Pulling this handle must unplug a drive from its socket, and shutting it must plug the drive in: 45 N over 4 mm either way. All sizes are in mm from its vertical hinge axis, at mid-height. The cage wall's face is 11.2 to the left, its front edge 1.3 behind the axis, with a slot 5 to 12.8 behind the axis, 3 deep and 16 high. The neighbouring tray starts 14.6 to the left. The hinge is a 2.5 pin through a fixed knuckle 12 high, and a torsion spring pushes on the handle 2.3 behind the axis, 3.3 to 4.8 left. A sideways catch, 3.6 high, offers a holding face 8.9 behind the axis with its tip 66.5 to the right. The tray's fixed front begins 73.2 to the right. Behind the handle the tray's face lies 1.3 behind the axis; left of the axis it slopes back at 21° and stops the handle 45° open. The face is open for air, catch and slider. Left of the knuckle a pocket 14.4 high reaches 14.6 behind the axis; above and below the knuckle, pockets 4.5 high reach 4.8 behind it. A lock slider, 8.8 by 9 with 2 of travel, sits beside the button at 68.8. Cooling air must pass through. The hand may put 25 N on the end. Any plastic V-0, two slides per mould, 100,000 yearly.

Length sets the force. The end is 72.8 from the axis and the claw at most 14, so 45 N at the claw takes 9 N by hand.

PC-ABS V0, moulded, allows claw, heel, hook and hinge in one piece. The claw is 14 high and 3.5 thick and enters the slot when shut. The heel, in front of it, presses on the cage's edge as the handle opens. Left of the axis the back falls away at 24°, which gives the heel its swing and a flat face for the open stop.

The body is a frame round an opening 16 high, for air and fingers. Its rails are cored from behind to walls of 1.5. Bosses above and below the knuckle run on the pin with a 2.7 bore.

A cross bar carries the hook, which overlaps the catch by 1.4, and slots and a bead for the slider. Slides form the throat between claw and heel and the pin's hole. The gate is at the claw's tip, so no weld line forms there.

CAD program (CadQuery, mm):

```python
"""Lever. The origin is at mid-height, 41 to the right of the hinge axis and 16.8 behind it; x runs right, y back and z up."""

import cadquery as cq
from math import radians, tan

HALF, LEFT, RIGHT, SEAM = 13.5, -51.4, 54.4, 32
FRONT = -25.5
RECESS = -20.5
FACE = -15.5
WALL, PLAY, DRAFT, CORNER, EDGE = 1.5, 0.2, 0.6, 1.5, 0.5
WINDOW_XS = (-45.8, 47)
WINDOW_Z = 8
PANEL_Z = 6
DUCT_XS = (-31.5, -17, -1.5, 14.5, 26.7)  # middles of the ribs in the rails; the last is not used here
PIVOT = (-41, -16.8)
PIN_D = 2.5
PIN_L = 20
PIN_HEAD = (4, 0.8)
LEVER_Y, SLANT_X, BACK_SLOPE = FACE - PLAY, -49.4, 24  # the lever's left end slants in front and falls away behind
HUB_R = PIVOT[1] - RECESS
BOSS_R = 3.2
ROOT_Z = WINDOW_Z + WALL
PIN_Z = 9.8
ARM_X, ARM_Z, LEDGE_X, HEEL_X, CLAW_X, CLAW_YS = -51, 7, -44.3, -54.3, -55, (-11.8, -8.3)
BAR_XS, HOOK_XS, HOOK_ZS, HOOK_YS = (15.5, 27.4), (21.8, 24.8, 26.9), (2.8, 1.9), (-7.7, -4.9)
WIRE = 0.6
COIL_R = 1.8
SEAT = COIL_R + WIRE / 2 + PLAY
SLIDER_Z = 4.5
TRAVEL = 2
LEG_XS = (17.1, 23.5)
LEG_Z = 3.4
POST_X, POST_Y, POST_Z, POST, BEAD_D, CLICK = 19.4, -12, 0.2, (2, 1), 1.35, 0.45  # the slider's detent


def block(xs, zs, ys, draft=DRAFT, radius=0):
    """A drafted block: xs by zs (or +-zs) at the first y, narrowing toward the second."""
    zs = zs if isinstance(zs, tuple) else (-zs, zs)
    width, height, depth = (abs(b - a) for a, b in (xs, zs, ys))
    plane = cq.Plane((sum(xs) / 2, ys[0], sum(zs) / 2), xDir=(1, 0, 0), normal=(0, ys[1] - ys[0], 0))
    part = cq.Workplane(plane).rect(width, height).extrude(depth, taper=draft)
    if radius:
        part = part.edges().filter(lambda e: abs(e.tangentAt(0).y) > 0.5).fillet(radius)
    return part


def pair(xs, zs, ys):
    """A drafted block and its mirror image below the middle."""
    return [block(xs, (side * zs[0], side * zs[1]), ys) for side in (1, -1)]


def outline(*corners):
    """A polygon; a corner's third figure is its radius."""
    points = [corner[:2] for corner in corners]
    sketch = cq.Sketch().polygon(points + points[:1])
    for u, v, radius in [corner for corner in corners if len(corner) == 3]:
        sketch = sketch.vertices(cq.selectors.NearestToPointSelector((u, v, 0))).fillet(radius).reset()
    return sketch


def prism(shape, plane, ends):
    """A sketch on a plane, extruded between two offsets from it."""
    return cq.Workplane(plane).workplane(offset=ends[0]).placeSketch(shape).extrude(ends[1] - ends[0])


def slope(x):
    """The point at x on the sloping back of the lever's left end."""
    return x, LEVER_Y - (PIVOT[0] - x) * tan(radians(BACK_SLOPE))


def pin_hole(diameter):
    start = cq.Workplane("XY", origin=(*PIVOT, -HALF))
    shank = start.circle(diameter / 2).extrude(HALF + PIN_L - PIN_Z + PLAY)
    head = start.circle(PIN_HEAD[0] / 2 + PLAY).extrude(HALF - PIN_Z)
    return shank.union(head)


def window_mouth():
    """The bevel round the long opening, which runs on into the tray's fixed front."""
    return block((WINDOW_XS[0] - EDGE, WINDOW_XS[1] + EDGE), WINDOW_Z + EDGE, (FRONT, FRONT + 2 * EDGE), 45, 0.8 + EDGE)


def lever_window():
    """It ends on the ledge that the lever spring presses on."""
    return block((WINDOW_XS[0], RIGHT), WINDOW_Z, (FRONT, PIVOT[1] + SEAT), 1, 0.8)


def boss_column():
    """The plan of both bosses, which a gusset and a web tie to the arm."""
    (px, py), foot = PIVOT, SLANT_X + WALL
    plan = outline(slope(foot), (px - 1.3, py + BOSS_R, 3), (px + BOSS_R, py + BOSS_R, 2.1), (px + BOSS_R - 0.1, RECESS), (foot, RECESS))
    top = py + SEAT + 0.5
    web = outline((WINDOW_XS[0], RECESS), (LEDGE_X, RECESS), (LEDGE_X, top), (WINDOW_XS[0], top))
    return prism(plan, "XY", (-HALF, HALF)).union(prism(web, "XY", (0.2 - ARM_Z, ARM_Z - 0.2)))


def arm_cores():
    return pair((ARM_X + WALL, WINDOW_XS[0] - WALL), (0.6, ARM_Z - WALL), (CLAW_YS[1], FRONT + 3))


def detent_slot():
    return block((POST_X - 1.4, POST_X + TRAVEL + 1.4), (POST_Z - POST[1] - 0.7, POST_Z + BEAD_D - 0.2), (RECESS, POST_Y + 0.3))


def hook_waist():
    return block((HOOK_XS[0], SEAM), HOOK_ZS[1], (RECESS, 0))


(px, py), (hook_y, tip_y), (stem, neck, barb), bead_x = PIVOT, HOOK_YS, HOOK_XS, POST_X + TRAVEL / 2
slot_xs = (LEG_XS[0] - 0.05, LEG_XS[1] + TRAVEL + 0.05)
corner, slant = cq.Vector(*slope(LEFT)), cq.Vector(SLANT_X, FRONT)
run = corner - slant

lever = block((CLAW_X, SEAM - PLAY), HALF, (LEVER_Y, FRONT), 1)
lever = lever.cut(
    cq.Workplane("XY").polyline([slant - run, slant + run * 3, (2 * CLAW_X, FRONT)]).close().extrude(HALF + 1, both=True)
)
lever = lever.edges().filter(lambda e: e.Center().x < SLANT_X and abs(e.tangentAt(0).y) > 0.8).fillet(CORNER)
lever = lever.faces("<Y").edges().chamfer(EDGE)
lever = lever.cut(prism(outline(slope(px), slope(CLAW_X), (CLAW_X, LEVER_Y)), "XY", (-HALF, HALF)))

arm = outline((LEDGE_X, FRONT + WALL), (LEDGE_X, py + SEAT + 1.3), (ARM_X + 1.7, CLAW_YS[1]), (CLAW_X + 3, CLAW_YS[1], 1),
              (CLAW_X, CLAW_YS[0] + 1.2, 0.6), (CLAW_X, CLAW_YS[0] + 0.05, 0.3), (ARM_X, CLAW_YS[0], 0.6), (*slope(ARM_X), 0.6),
              (*slope(HEEL_X), 0.5), (HEEL_X + 0.8, slope(HEEL_X)[1] - 1.4, 0.5), (SLANT_X, FRONT + WALL))
for end in (0, FRONT):  # the arm, with claw and heel
    lever = lever.union(prism(arm, "XY", (-HALF, HALF)).intersect(block((CLAW_X - 1, px), ARM_Z, (corner.y, end))))
for opening in (lever_window(), window_mouth(), *arm_cores()):
    lever = lever.cut(opening)
for waist in pair((LEFT, SEAM), (PANEL_Z + PLAY, ROOT_Z + 0.5), (py + HUB_R, FRONT)):  # bosses for the pin
    lever = lever.union(boss_column().intersect(waist))
lever = lever.cut(pin_hole(PIN_D + PLAY))
lever = lever.union(block(BAR_XS, WINDOW_Z + 0.5, (LEVER_Y, RECESS)))  # cross bar

hook = outline((stem, LEVER_Y), (neck + 0.1, LEVER_Y), (neck + 0.2, hook_y), (barb, hook_y), (barb, hook_y + 0.6),
               (barb - (tip_y - hook_y - 0.6), tip_y), (stem, tip_y))
lead_in = outline((RECESS, -HOOK_ZS[1]), (hook_y + 0.4, -HOOK_ZS[1]), (tip_y, -0.8), (tip_y, 0.8), (hook_y + 0.4, HOOK_ZS[1]), (RECESS, HOOK_ZS[1]))
lever = lever.union(
    prism(hook, "XY", (-HALF, HALF)).intersect(hook_waist()).intersect(prism(lead_in, "YZ", (0, SEAM)))
)  # its taper lifts a drooping lever
lever = lever.union(block((stem, neck), HOOK_ZS[0], (LEVER_Y, hook_y + 0.4)))
notch = outline((neck, RECESS), (SEAM, RECESS), (SEAM, LEVER_Y), (neck + 0.1, LEVER_Y))
lever = lever.cut(prism(notch, "XY", (-HALF, HALF)).intersect(hook_waist()))

for slot in pair(slot_xs, (LEG_Z - 0.5, SLIDER_Z + 0.15), (RECESS, LEVER_Y)):  # the slider's slots
    lever = lever.cut(slot)
lever = lever.union(block((bead_x - 1.4, neck - 1), (POST_Z, LEG_Z - 0.8), (LEVER_Y, POST_Y)))  # the detent's finger and its bead
lever = lever.cut(detent_slot())
lever = lever.union(
    cq.Workplane("XZ", origin=(bead_x, POST_Y, POST_Z + BEAD_D - CLICK)).circle(BEAD_D / 2).extrude(BEAD_D)
)

cells = (SLANT_X + 0.5, *DUCT_XS[:-1], SEAM - WALL)
for a, b in zip(cells, cells[1:]):  # the rails are cored from behind
    for core in pair((a + 0.5, b - 0.5), (ROOT_Z, HALF - WALL), (py + HUB_R, FRONT + WALL)):
        lever = lever.cut(core)
for core in pair((BAR_XS[0] + WALL, BAR_XS[1] - WALL), (SLIDER_Z + 1.8, HALF - WALL), (LEVER_Y, RECESS + WALL)):
    lever = lever.cut(core)

result = lever
```
